Shaft of a drone's outrunner motor. Heights in mm from the underside of the lower bearing.

- Two 6901 bearings (12 bore, 6 wide, inner rings 15.8 across) at 0 to 6 and 29 to 35, with a spacer between their inner rings.
- Rotor bell: a 15 bore from 38.5 to 43. It turns with the shaft and must run true.
- The propeller hub sits on the bell and has a recess 18 across and 2.3 deep that must be centred.
- Below the lower bearing: a 0.5 shim and a DIN 6799 clip, size 9, 1.1 thick, with 0.1 of play.
- Leads pass 7 below the bearing.
- Thrust pulls the bell up with 130 N, at up to 4,500 rpm. Torque goes from bell to hub directly.
- Damp, with spray mist.
- 4,000 a year.

Everything that spins is centred by this part, so both bearing seats, the bell's seat, the head's rim and the clip's groove are turned in one chucking. I choose 303 stainless: it machines freely and needs no coating on its fits.

The bearing seats are 12.006 mm, a light press. At 35 mm the shaft steps up to 15.04 mm. That step rests on the upper bearing's inner ring, inside its 15.8 mm edge, and continues as the press seat for the bell.

On top is a head just under 18 mm across and 2 mm high. It centres the propeller hub, and since thrust pulls the bell up against it, the press fit need not carry the 130 N.

The thrust leaves through the clip. Its groove is 1.15 mm wide and 9 mm at the root: 130 N / 63.6 mm2 = 2 MPa. Below it, 2.3 mm of shaft backs the clip, and the end stays 3 mm clear of the leads.

The part in CadQuery (millimetres):

```python
"""Rotor shaft. z = 0 lies 1 below the underside of the lower bearing."""

import cadquery as cq

BELL_TOP = 44
BEARING_BORE = 12
BEARING_W = 6
BEARING_Z = (1, 30)
SHAFT_SEAT_D, SHAFT_HEAD_D, SHAFT_HEAD_H, SHAFT_END, CLIP_D, CLIP_T, SHIM_T, SHIM_PLAY = 15, 18, 2, -3, 9, 1.1, 0.5, 0.1

BEARING_TUBE_TOP = BEARING_Z[1] + BEARING_W
CLIP_Z = BEARING_Z[0] - SHIM_T - SHIM_PLAY - CLIP_T
SHAFT_R, SHAFT_SEAT_R = BEARING_BORE / 2 + 0.003, SHAFT_SEAT_D / 2 + 0.02
SHAFT_PROFILE = [(0, SHAFT_END), (SHAFT_R - 0.6, SHAFT_END), (SHAFT_R, SHAFT_END + 0.6), (SHAFT_R, CLIP_Z), (CLIP_D / 2, CLIP_Z), (CLIP_D / 2, CLIP_Z + CLIP_T + 0.05), (SHAFT_R, CLIP_Z + CLIP_T + 0.05), (SHAFT_R, BEARING_TUBE_TOP),
                 (SHAFT_SEAT_R - 0.3, BEARING_TUBE_TOP), (SHAFT_SEAT_R, BEARING_TUBE_TOP + 0.8), (SHAFT_SEAT_R, BELL_TOP), (SHAFT_HEAD_D / 2 - 0.02, BELL_TOP), (SHAFT_HEAD_D / 2 - 0.02, BELL_TOP + SHAFT_HEAD_H - 0.4),
                 (SHAFT_HEAD_D / 2 - 0.42, BELL_TOP + SHAFT_HEAD_H), (0, BELL_TOP + SHAFT_HEAD_H)]

shaft = cq.Workplane("XZ").polyline(SHAFT_PROFILE).close().revolve(360, (0, 0), (0, 1))

result = shaft
```
